- Strips stone slurry off a sliding steel leg before it reaches the guide rollers above.
- The leg is a 150 mm square tube with 8 mm corner radii. It moves 1700 mm up and down, at up to 30 mm/s.
- The wiper sits under a 260 mm square collar with 8 mm walls. Measured from the leg's axis, the collar's lower edge has M4 threads at (±126, 0), (±85, 126) and (±85, -126) mm.
- A 3 mm stainless frame with a 180 mm square opening clamps it from below.
- It must be changed on site with the leg in place: a pulley at the leg's foot is too big to pass through.
- Water, grit, some grease, frost.
- Two pieces close the ring around one leg; 24 pieces a year.

Nothing closed can be slipped over the leg's foot, so the wiper is half a square ring, and two identical halves butt around the tube. A gap of only 1 mm between them would leave a line of slurry on two of the leg's faces, so each half reaches to the ring's middle, and its 5 mm holes give the M4 screws 0.5 mm of play to push the ends together.

It is 4 mm NBR, which tolerates grease. The complete ring's opening is 147.6 mm square, 1.2 mm tight on each face of a 150 mm leg, with the leg's own 8 mm radius in the corners. The clamping frame stops 15 mm short of the leg. This leaves a free lip that can bend with the tube's tolerance and still press on it.

EN 10219 allows the tube 0.8% either way, so a leg may measure only 148.8 mm, and would stand 0.3 mm clear of the rubber on each face if the opening were 149.4 mm. At 147.6 mm it is 0.6 mm tight on each face of the smallest leg and 1.8 mm on the largest.

The frame below can't hold the rubber down. A leg that rises with its slurry would lift it, with nothing above it as far as the collar's wall, 47 mm from the leg. So a second frame like the first, 3 mm thick with a 180 mm opening and in halves too, is asked of the frame's designer. It goes between wiper and collar, on the same screws; M4 x 16 then still hold in 6 mm of thread.

Each half has three 5 mm holes over the collar's M4 threads, one in the middle of its side and one in each arm, 85 mm from the joint. The ring is 270 mm square outside, with rounded corners.

The sheet is laser-cut: a worn pair is replaced by cutting another, and no mould is needed for 24 a year.

CAD program (CadQuery, mm):

```python
"""Leg wiper. Strips the slurry off the leg before it reaches the rollers."""

import cadquery as cq

SPAN = 260
LEG = 150
LEG_WALL = 4
COLLAR_WALL = 8
WIPER_BOLTS = [((SPAN - COLLAR_WALL) / 2, 0), *((85, s * (SPAN - COLLAR_WALL) / 2) for s in (1, -1))]
PAD_T = 4


def half_pad(size, radius):
    """The +x half of a square pad with rounded corners."""
    return (
        cq.Workplane("XY")
        .box(size / 2, size, thickness, centered=(False, True, False))
        .edges("|Z and >X")
        .fillet(radius)
    )


opening = LEG - 2.4  # 0.6 tight on each face of the smallest leg, 148.8
thickness = PAD_T

# the two halves butt
frame = half_pad(SPAN + 10, 20).cut(half_pad(opening, 2 * LEG_WALL))
bolts = cq.Workplane("XY").pushPoints(WIPER_BOLTS).circle(5 / 2).extrude(thickness)

result = frame.cut(bolts)
```
